At the tip of a couch robot's forearm, this part clamps the roll reducer's flange and carries the wrist's front bearing. With the flange's front face as zero and forward positive, the flange is 252 mm across and 14 mm thick against the forearm's end face, with a 220 mm pilot 8 mm long, sixteen M8 clearance holes on a 236 mm circle from 11.25°, and an 8 mm dowel hole on that circle at 0°; the bearing's outer ring, 190 × 24 mm, lies from 57 to 81 mm, must slide freely and brings 21 kN radially in use and 44 kN in a proof test. The reducer's own tilting moment, 3,400 N m in use and 7,100 N m in that test, goes to the forearm through the same sixteen screws. Inside turn the reducer's output, 188 mm across and reaching 11 mm, and a 210 mm flange from 91 to 105 mm, where the 220 mm wrist begins; that flange's M8 screw heads turn with it, 208 mm across, and reach back to 83 mm; the forearm's tip is 260 mm across, the outside is wiped with disinfectant, and 20 are made a year.

Pilot and bearing seat must be in line, so one turned piece of 6061-T6 holds both, bored in one chucking. The seat is 29 mm long for a 24 mm ring and has no shoulder, so the ring floats. Behind it a 200 mm bore clears the reducer's output by 6 mm all round. In front, a 212 mm bore shrouds the turning flange and stops 2 mm short of the wrist.

The outside tapers from 258 to 222 mm. Sixteen flutes, 16 mm wide, let the M8 heads down to a floor 14 mm above the flange, and still leave 15 mm of wall over the bearing seat. Cut plainly, their edges would be sharp where a hand wipes, so a chamfer of about 0.5 mm follows them down the taper and round the floor. At the front they are still 1 mm deep; a 1.5 mm chamfer on the rim there lets them run out clear of the front face.

The screws hold collar and reducer alike. At the forearm's face, 83 mm behind the bearing's middle, they take 44 kN × 0.083 = 3,650 N m from the bearing and 7,100 N m from the reducer: 4 × 10,750 / (16 × 0.236) = 11.4 kN on the worst screw. Tightened to 16 kN each, which is ordinary for an M8 of class 8.8, they keep the joint shut. A thin skirt hides the flange's rim and ends 0.5 mm short of the forearm, so all the clamping goes through the flange.

CAD program (FreeCAD, mm):

```python
"""Collar. z = 0 is the wrist centre and z points forward; the front face of the reducer's flange lies at z = -316."""

import math
import FreeCAD as App
import Part
from FreeCAD import Vector

FOREARM_LENGTH = 1200  # the elbow's axis to the wrist centre
BREAK = 0.5  # chamfer on turned edges, and on those of the flutes
CLEARANCE = {3: 3.4, 4: 4.5, 5: 5.5, 6: 6.6, 8: 9, 10: 11, 12: 13.5, 16: 17.5, 20: 22}
AXIS = Vector(0, 0, 1)


def polar(radius, angle):
    return radius * math.cos(math.radians(angle)), radius * math.sin(math.radians(angle))


def ring(pcd, count, start=0):
    return [polar(pcd / 2, start + k * 360 / count) for k in range(count)]


def revolved(profile):
    """The solid of a half section (radius, z) about z."""
    points = [Vector(r, 0, z) for r, z in profile]
    return Part.Face(Part.makePolygon([*points, points[0]])).revolve(Vector(0, 0, 0), AXIS, 360)


def broken(profile, size=BREAK):
    """A half section, listed anticlockwise, with its outside corners chamfered."""
    out = []
    for a, b, c in zip([profile[-1], *profile], profile, [*profile[1:], profile[0]]):
        into, away = Vector(*b) - Vector(*a), Vector(*c) - Vector(*b)
        shortest = min(into.Length, away.Length)
        into.normalize()
        away.normalize()
        if b[0] > 0 and into.cross(away).z > 0.9 and shortest > 1.9 * size:
            out += [(b[0] - into.x * size, b[1] - into.y * size), (b[0] + away.x * size, b[1] + away.y * size)]
        else:
            out.append(b)
    return out


def stepped(*lengths):
    """The outline of a shaft from its lengths, each a diameter, from z and to z."""
    return [(d / 2, z) for d, start, end in lengths for z in (start, end)]


WRIST_FLANGE_D = 210
ROLL_SPIGOT, ROLL_FLANGE_D = 220, 252
ROLL_FLANGE = (11, 25)  # from z, to z
ROLL_FLANGE_PCD, ROLL_FLANGE_SCREWS = 236, 16
ROLL_PILOT = 8
FOREARM_TIP = 870
COLLAR_CIRCLE = (ROLL_FLANGE_PCD, ROLL_FLANGE_SCREWS, 180 / ROLL_FLANGE_SCREWS)
COLLAR_POINTS, COLLAR_DOWEL = ring(*COLLAR_CIRCLE), (COLLAR_CIRCLE[0] / 2, 0)
A4_OUTPUT_X = FOREARM_TIP + ROLL_FLANGE[1] - FOREARM_LENGTH  # from the wrist centre
COLLAR_REAR, COLLAR_FRONT, WRIST_REAR = FOREARM_TIP - FOREARM_LENGTH, -213, -211
SHROUD_D = WRIST_FLANGE_D + 2
SPINDLE_BEARING_OUTSIDE, SPINDLE_BEARING_WIDTH = 190, 24
SPINDLE_FLANGE = 14
SPINDLE_SHOULDER = WRIST_REAR - SPINDLE_FLANGE - 10
SPINDLE_SEAT = SPINDLE_SHOULDER - SPINDLE_BEARING_WIDTH
COLLAR_FACE, COLLAR_SKIRT = A4_OUTPUT_X - ROLL_FLANGE[0], COLLAR_REAR + 0.5
COLLAR_SEAT, COLLAR_STEP = (SPINDLE_SEAT - 4, SPINDLE_SHOULDER + 1), COLLAR_FACE + ROLL_PILOT + 1
COLLAR = broken([
    (ROLL_FLANGE_D / 2 + 0.25, COLLAR_SKIRT), (129, COLLAR_SKIRT), (129, COLLAR_FACE),
    (111, COLLAR_FRONT - 8), (111, COLLAR_FRONT - 1.5), (109.5, COLLAR_FRONT),
    *stepped((SHROUD_D, COLLAR_FRONT, COLLAR_SEAT[1]), (SPINDLE_BEARING_OUTSIDE, *COLLAR_SEAT[::-1]),
             (200, COLLAR_SEAT[0], COLLAR_STEP), (ROLL_SPIGOT, COLLAR_STEP, COLLAR_FACE)),
    (ROLL_FLANGE_D / 2 + 0.25, COLLAR_FACE)])
FLUTE_WIDTH, FLUTE_FLOOR = 16, COLLAR_REAR + 28
COLLAR_BOLTS = [Part.makeCylinder(CLEARANCE[8] / 2, FLUTE_FLOOR - COLLAR_FACE, Vector(x, y, COLLAR_FACE)) for x, y in COLLAR_POINTS]
COLLAR_PIN = Part.makeCylinder(8 / 2, 13, Vector(*COLLAR_DOWEL, COLLAR_FACE))
COLLAR_HOLES = [*COLLAR_BOLTS, COLLAR_PIN]


def flute_edge(z, lift=0):
    """A section of the cutter that chamfers a flute's edges, for a flute on +x; lift draws its floor outward."""
    skin = max(111, 129 - 18 * (z - COLLAR_FACE) / (COLLAR_FRONT - 8 - COLLAR_FACE))  # the outside's radius
    wall = lambda x: math.sqrt((FLUTE_WIDTH / 2) ** 2 - max(0, COLLAR_CIRCLE[0] / 2 - x) ** 2)  # half the flute's width
    inner, edge = Vector(skin - 0.9, wall(skin - 0.9) - 0.1, z), Vector(skin - 0.3, wall(skin - 0.3) + BREAK, z)
    near, far = inner + (edge - inner) * lift, inner + (edge - inner) * 4
    return Part.makePolygon([near, far, Vector(far.x, -far.y, z), Vector(near.x, -near.y, z), near])


def around(cutter):
    """Copies of a cutter on +x, one for each flute."""
    count, start = COLLAR_CIRCLE[1:]
    return [cutter.rotated(Vector(0, 0, 0), AXIS, start + k * 360 / count) for k in range(count)]


# The seam of the turned faces lies in the middle of a flute
collar = revolved(COLLAR).rotated(Vector(0, 0, 0), AXIS, COLLAR_CIRCLE[2])
collar = collar.cut(COLLAR_HOLES)

# Flutes, round at the bottom and open to the outside
x, r = COLLAR_CIRCLE[0] / 2, FLUTE_WIDTH / 2
bottom = Part.Arc(Vector(x, r, FLUTE_FLOOR), Vector(x - r, 0, FLUTE_FLOOR), Vector(x, -r, FLUTE_FLOOR)).toShape()
sides = Part.makePolygon([Vector(x, -r, FLUTE_FLOOR), Vector(x + 20, -r, FLUTE_FLOOR), Vector(x + 20, r, FLUTE_FLOOR), Vector(x, r, FLUTE_FLOOR)])
flute = Part.Face(Part.Wire([bottom, *sides.Edges])).extrude(Vector(0, 0, COLLAR_FRONT - FLUTE_FLOOR + 1))
collar = collar.cut(around(flute))

# The chamfer starts under the flute's floor, and follows its round wall in short steps
sections = [flute_edge(FLUTE_FLOOR - 1), *(flute_edge(z) for z in range(COLLAR_FRONT - 50, COLLAR_FRONT - 7, 7)), flute_edge(COLLAR_FRONT + 1)]
chamfer = Part.makeLoft(sections, True, True)

# A slope at the cutter's foot chamfers the outer edge of the floor
low, high = (flute_edge(*at).Vertexes[0].Point for at in ((FLUTE_FLOOR - 1, 2), (FLUTE_FLOOR + 0.2, 0)))
low.y = high.y = -20
start, end = low + (low - high), high + (high - low)
slope = Part.Face(Part.makePolygon([start, end, Vector(end.x, -20, start.z), start])).extrude(Vector(0, 40, 0))
collar = collar.cut(around(chamfer.cut(slope)))

result = collar
Part.show(result)
```
